The jaws of an underwater grabber are closed by pairs of short links. A removable pin joins each pair of links to the 12 mm thick eye between them.

- Stack: link 3, eye 12, link 3, with 0.4 of play in all. Every hole is reamed to 6.
- The parts swing slowly on the pin, through less than half a turn.
- Pull between the eye and its two links: up to 3,880 N, when the jaws close on something wide.
- Nothing may stand out beyond the jaws' width of 30.
- Salt water and grit. Crews change pins on deck with simple tools.
- 48 a year.

A headed pin with a spring clip comes out with a screwdriver and can't work loose like a thread. It is turned from 316 bar in one chucking.

The shank is 5.95, a running fit in the 6 mm holes. The 3,880 N cross it in two places, so the shear is 1,940 / 27.8 = 70 MPa. Bending is the closer limit: if the pull spreads evenly along the eye, the pin sees about 430 MPa. Annealed 316 would yield, so the bar must be cold-drawn to a yield of 500 MPa or more.

The head is 9 across and 2 thick. The groove begins 18.4 from it, which is the stack with its play, and its 5 mm floor takes a standard DIN 6799 clip. It lies outside the links, so it doesn't weaken the loaded length. The whole pin is 22.9 long and stays inside the jaws.

CAD program (FreeCAD, mm):

```python
"""Link pin."""

import FreeCAD as App
import Part
from FreeCAD import Vector

FINGER_T = 12
LINK_T = 3
PIN_D = 6
LINK_GRIP = FINGER_T + 2 * LINK_T + 0.4
CLIP_T = 0.7


def chamfer_end(shape, z, size):
    edges = [e for e in shape.Edges if abs(e.CenterOfMass.z - z) < 1e-4]
    return shape.makeChamfer(size, edges)


def clevis_pin(grip):
    """A headed pin with the groove for a DIN 6799 clip of size 5."""
    head = chamfer_end(Part.makeCylinder(9 / 2, 2, Vector(0, 0, -2)), -2, 0.3)
    length = grip + 2.5
    shank = chamfer_end(Part.makeCylinder((PIN_D - 0.05) / 2, length), length, 0.4)

    width = CLIP_T + 0.05
    base = Vector(0, 0, grip)
    groove = Part.makeCylinder(PIN_D, width, base).cut(Part.makeCylinder(5 / 2, width, base))

    return head.fuse(shank.cut(groove)).removeSplitter()


LINK_PIN = clevis_pin(LINK_GRIP)

result = LINK_PIN
Part.show(result)
```
